- Job: gives one bolt of a field rover's rear wall something to hold in. The wall carries a robot arm.
- It stands on the inner face of a horizontal frame rail, a welded 25 x 25 mm tube in aluminium 6061. That face is the datum.
- The wall is 8 mm thick and lies flat on the rail's rear face.
- The bolt is a countersunk M8 x 20 from outside. Its axis is 9 mm from the datum, in the middle of the stub's width, and its tip reaches 12 mm past the wall.
- The electronics are in before the wall goes on, and leave hardly any room for a spanner behind it.
- Pull on the bolt: up to 150 N with the arm at peak torque.
- The wall must seat flat on rail and stub together.
- Eight a year.

The bolt's axis misses the rail by 9 mm, so I need a small tower on the rail with a flat face level with the rail's own. An offcut of 25 x 2 mm 6061 tube gives exactly that: it is as deep as the rail and welds to it in the same alloy.

With so little room behind, the thread is a blind rivet nut. It needs an 11 mm hole, sunk to 12 so that its head lies flush and the wall still seats. The 2 mm wall is thick enough to grip, and the hollow tube leaves room for the nut's 12 mm length. At 150 N the pull is small for an M8, even in metal softened by welding.

I saw the piece 24 mm long. That leaves 9 mm of wall between the nut's head and the free end. The hole is drilled after welding, so that distortion can't move it off the bolt. The seam between stub and rail is dressed flush on the wall's side, because its bead would hold the wall off.

The model, in CadQuery:

```python
"""Wall stub. Stands on a rear rail, at z = 0, and takes one of the rear wall's bolts"""

import cadquery as cq

TUBE, TUBE_WALL = 25, 2
RIVET_HOLE = 11
RIVET_HEAD = 12
WALL_BOLT_INSET = 9
STUB_LENGTH = 24

stub = (
    cq.Workplane("XY")
    .rect(TUBE, TUBE)
    .rect(TUBE - 2 * TUBE_WALL, TUBE - 2 * TUBE_WALL)
    .extrude(STUB_LENGTH)
    .faces(">X")
    .workplane(origin=(TUBE / 2, 0, WALL_BOLT_INSET))
    .cskHole(RIVET_HOLE, RIVET_HEAD, 90, depth=TUBE_WALL)
)

result = stub
```
